We need the bed of a small motorised linear axis. It lies on the customer's table and joins two end plates and a bearing block.

Datum: mounting face z = 0, idle end x = 0, centreline y = 0.
- End plates bear on the ends at x = 0 and x = 228. Each has four M6 x 20 screws at z = 10, y = ±10 and ±30, reaching 16.5 mm in.
- The block stands at z = 20, centred on x = 180. It has M5 x 12 screws at y = ±30, with 6.6 mm of metal under the heads, and 4 x 26 dowels at y = ±20, which may enter it by up to 9 mm.
- The carriage passes at z = 24; the plates are 80 wide.

Loads: 4 kN tightening force per M6 screw, 1.1 kN upward per M5 screw, 430 N along x per dowel. Users must be able to fix switches and feet anywhere along the side without drilling. Dry indoor use. 1,200 a year.

Fixing anywhere along the side calls for slots, so the bed is a length of 20 x 80 T-slot profile in 6063-T6. At 1,200 a year a stock section saves a die. It is sawn, milled square to 228 mm and clear anodised. The end plates shut the slots, so four M5 slot nuts for the users' switches and feet are slid into the side slot at y = -40 before the plates go on.

The cores lie at y = ±10 and ±30, where the plate screws arrive, and are tapped M6 19 mm deep at both ends. Around each thread an 8 x 8 core keeps about 36 mm², so 4 kN gives 110 MPa against a yield of about 170. The wall at the slot floor is only 1 mm.

The block's screws meet the top slots at y = ±30 and pull on slot nuts under 1.8 mm lips. The dowels go through the top wall at y = ±20 into hollows and stand on their floors, so 7.8 mm projects. Less the hole's lead-in, 1.6 mm of wall bears on each: 430 / (4 × 1.6) = 67 MPa.

The part in CadQuery (millimetres):

```python
"""Base. Here z = 0 lies at mid-height, 10 above the mounting face."""

import cadquery as cq

WIDTH = 80
BASE_L = 228
BASE_H = 20
BLOCK_T = 16
COUPLING_SPACE = 40
BLOCK_X = BASE_L - COUPLING_SPACE - BLOCK_T
BLOCK_MID_X = BLOCK_X + BLOCK_T / 2
M6 = 6
CELL = 20
CELL_YS = [(k - 1.5) * CELL for k in range(4)]
SLOT_OPEN = 6.2
SLOT_LIP = 1.8
SLOT_W = 11  # inside of the slots
SLOT_UPRIGHT = 3.4  # depth at which the slot's sides turn in at 45 degrees
SLOT_DEEP = 6
WEB = 1.5  # between a slot and a void
PROFILE_R = 1.5
PROFILE_FILLET = 0.5
CORE_D = 5
CORE_THREAD_L = 19
CORE_LEAD_IN = 0.2
DOWEL_D = 4
DOWEL_Y = CELL
DOWEL_HOLE_D = DOWEL_D + 0.02  # F7, since the dowels are used as sold
DOWEL_LEAD_IN = 0.2


def seat(plane, places, d, depth, lead_in):
    """A flat-bottomed bore with a lead-in, at each of the places on the plane."""
    bore = (
        cq.Workplane("XZ")
        .polyline([(0, 0), (d / 2 + lead_in, 0), (d / 2, -lead_in), (d / 2, -depth), (0, -depth)])
        .close()
        .revolve(360, (0, 0, 0), (0, 1, 0))
        .val()
    )
    return cq.Workplane(plane).pushPoints(places).eachpoint(lambda loc: bore.moved(loc), True)


def profile_outline():
    """The base's section as corners (y, z) about its middle, anticlockwise."""
    floor = SLOT_W / 2 - (SLOT_DEEP - SLOT_UPRIGHT)
    half = [(SLOT_OPEN / 2, 0), (SLOT_OPEN / 2, SLOT_LIP), (SLOT_W / 2, SLOT_LIP), (SLOT_W / 2, SLOT_UPRIGHT), (floor, SLOT_DEEP)]
    slot = [(-u, v) for u, v in half] + half[::-1]
    lower = [(y + u, v - BASE_H / 2) for y in CELL_YS for u, v in slot]
    side = [(WIDTH / 2 - v, u) for u, v in slot]
    corners = lower + [(WIDTH / 2, -BASE_H / 2)] + side + [(WIDTH / 2, BASE_H / 2)]
    return corners + [(-y, -z) for y, z in corners]


def profile_voids():
    """The three hollows between the cores."""
    wide, narrow = CELL / 2 - (BASE_H / 2 - SLOT_DEEP), CELL / 2 - SLOT_W / 2 - WEB
    waist = SLOT_W / 2 - (SLOT_DEEP - SLOT_UPRIGHT)
    quarter = [(wide, waist), (narrow, waist + wide - narrow), (narrow, BASE_H / 2 - SLOT_LIP)]
    upper = quarter + [(-u, v) for u, v in quarter[::-1]]
    void = upper + [(-u, -v) for u, v in upper]
    return [[(y + CELL / 2 + u, v) for u, v in void] for y in CELL_YS[:-1]]


outline = profile_outline()
section = cq.Sketch().polygon(outline + outline[:1])
for void in profile_voids():
    section = section.polygon(void + void[:1], mode="s")
section = section.vertices().fillet(PROFILE_FILLET).reset()
section = section.push([(y, 0) for y in CELL_YS]).circle(CORE_D / 2, mode="s").reset()

envelope = cq.Workplane("YZ").rect(WIDTH, BASE_H).extrude(BASE_L).edges("|X").fillet(PROFILE_R)
base = cq.Workplane("YZ").placeSketch(section).extrude(BASE_L).intersect(envelope)

for x, way in ((0, -1), (BASE_L, 1)):  # the cores are tapped M6 at both ends
    end = cq.Plane(origin=(x, 0, 0), xDir=(0, 1, 0), normal=(way, 0, 0))
    base = base.cut(seat(end, [(y, 0) for y in CELL_YS], M6, CORE_THREAD_L, CORE_LEAD_IN))

top = cq.Plane(origin=(BLOCK_MID_X, 0, BASE_H / 2), xDir=(1, 0, 0), normal=(0, 0, 1))
base = base.cut(seat(top, [(0, -DOWEL_Y), (0, DOWEL_Y)], DOWEL_HOLE_D, SLOT_UPRIGHT, DOWEL_LEAD_IN))

result = base
```
